Two of these sit in each friction hinge of the trolley's sunshades, one at either end of a stack of disc springs. They stop the swinging arm from dragging the springs and the nut round.

The hinge pin is 9.94 mm in diameter with two flats 8 mm apart and 9.8 mm long. Outward from the start of the flats: after 1 mm comes the outer face of a nylon washer of 20 mm diameter, then your first washer, then the springs (20 mm outside, 10.2 mm bore, 4.3 mm high as set), then your second. A large M6 washer, 18 mm in diameter and 1.6 mm thick, and a locknut close the stack. They must never bottom on the shoulder where the flats end.

The springs press with 500 N; friction at the nylon is about 0.15. Exposed to rain. 40 a year.

Thickness is the choice that matters. From the flats' 9.8 mm, take 1 mm before the first washer and 4.3 mm of springs: 4.5 mm remain for both washers. At 3 mm each, the first is keyed over its full thickness and the second over 1.5 mm, with its other half standing past the shoulder. So the nut presses on the washer, with 1.5 mm in hand. Under 2.25 mm the nut's washer would meet the shoulder; at 4.5 mm the second would not be keyed at all.

The outside is 20 mm, to back the nylon and the springs fully. The hole is 10.2 mm with flats 8.2 mm apart, 0.2 mm over the pin, so it slides on by hand.

The torque to hold is 500 x 0.15 x 7.8 mm = 0.6 N m. Laser-cut 304 sheet does this with no machining, and does not rust against the springs.

CAD program (CadQuery, mm):

```python
"""Shade washer."""

import cadquery as cq

ROD_EYE = 10
HINGE_D = 20
HINGE_FLATS = 8
KEYED_T = 3
KEYED_PLAY = 0.2


hole = (
    cq.Workplane("XY")
    .circle((ROD_EYE + KEYED_PLAY) / 2)
    .extrude(KEYED_T)
    .intersect(
        cq.Workplane("XY")
        .rect(HINGE_D, HINGE_FLATS + KEYED_PLAY)
        .extrude(KEYED_T)
    )
)

washer = cq.Workplane("XY").circle(HINGE_D / 2).extrude(KEYED_T).cut(hole)

result = washer
```
